- Needed: 40 a year, 20 for each hand of leg.
- It ties a drone's landing leg to the outboard side of a 25 mm frame tube, and shuts the leg's clamps from outside.
- Datum: a point on the tube's axis. u runs along the tube, v down a plane that leans 12° outboard.
- Tube: its skin is 12.5 mm from the axis. Steel blind rivets, good for 1,100 N in shear, go into 3.3 mm holes at u = -40, 0 and 40, v = 0.
- Two clamps, 42 x 8 mm, lie against the inner face. M3 bolts at (u, v) = (51.2, 96.6), (19.1, 107.7), (70.8, 153.3) and (38.6, 164.4).
- Two 10 mm spacers with M3 bolts, at (38, 40) and (31.7, 92.2).
- Landing: 224 N along the plate, acting at u = 140.
- Outdoors, painted surroundings.

Everything this plate touches lies in one plane, so it can stay flat: 1.5 mm 5052-H32, laser-cut, with no bends. A flat plate also turns over, so one drawing serves both hands of leg.

The rivets decide the top. If this plate took the whole landing alone, the moment would be 224 N x 140 mm = 31 N m. Over the 80 mm between the outer rivets that is 392 N, and the direct share adds 75 N. The worst rivet then sees about 470 N against 1,100 N. The top edge is 110 mm long before rounding, which leaves at least 9 mm from each rivet's centre to the plate's edge.

From there the outline tapers to a foot 52 mm wide, set square to the raked leg and 10 mm past the lower clamp's centre. It covers the clamps' full width. Windows of 34 and 22 mm take out metal between the bolts, and the corners are rounded to 4 mm.

The part in CadQuery (millimetres):

```python
"""Outer leg plate. x is u and y is v, so the top edge lies at -y. z starts at a face of the plate, not at the tube's axis."""

import math
import cadquery as cq

FRAME_Z = 410
TUBE_D = 25
TUBE_R = TUBE_D / 2
SHEET = 1.5
M3_CLEAR, RIVET_HOLE = 3.4, 3.3  # for M3 screws and 3.2 blind rivets; each rivet hole is drilled through once more in the frame jig
CLAMP_H = 17
CLAMP_BOLT = 17
SPLAY, RAKE = 12, 19
LEG_L, LEG_CLAMPS = 325, (108, 168)
FOOT_D, FOOT_H, FOOT_EDGE = 28, 13, 12
BRACKET_END, BRACKET_HALF = 178, 26
BRACKET_TOP = (55, -9)
BRACKET_RIVETS = (-40, 0, 40)
BRACKET_WINDOWS = [(12, 64, 34), (45, 130, 22)]
LEG_SPACER = (38, 40)
LEG_SPACER_D = 10
SIN_S, COS_S = math.sin(math.radians(SPLAY)), math.cos(math.radians(SPLAY))
SIN_R, COS_R = math.sin(math.radians(RAKE)), math.cos(math.radians(RAKE))
LEG_IN = CLAMP_H - TUBE_R
LEG_COS = COS_S * COS_R
LEG_END = (FRAME_Z - LEG_IN * SIN_S - FOOT_EDGE - (FOOT_D / 2 - FOOT_EDGE) * math.sqrt(1 - LEG_COS**2)) / LEG_COS + FOOT_EDGE - FOOT_H


def on_leg(along, across=0):
    return (along * SIN_R + across * COS_R, along * COS_R - across * SIN_R)


LEG_STOP = on_leg(LEG_END - LEG_L - LEG_SPACER_D / 2)  # a second spacer takes the leg's thrust on landing
LEG_BOLTS = [on_leg(s, side * CLAMP_BOLT) for s in LEG_CLAMPS for side in (-1, 1)] + [LEG_SPACER, LEG_STOP]
BRACKET_FOOT = [on_leg(BRACKET_END, BRACKET_HALF), on_leg(BRACKET_END, -BRACKET_HALF)]

half, top = BRACKET_TOP
plate = (
    cq.Workplane("XY")
    .polyline([(-half, top), (half, top), *BRACKET_FOOT])
    .close()
    .extrude(SHEET)
    .edges("|Z")
    .fillet(4)
)
plate = plate.pushPoints(LEG_BOLTS).circle(M3_CLEAR / 2).cutBlind(SHEET)
for u, v, d in BRACKET_WINDOWS:
    plate = plate.moveTo(u, v).circle(d / 2).cutBlind(SHEET)
plate = plate.pushPoints([(u, 0) for u in BRACKET_RIVETS]).circle(RIVET_HOLE / 2).cutBlind(SHEET)

result = plate
```
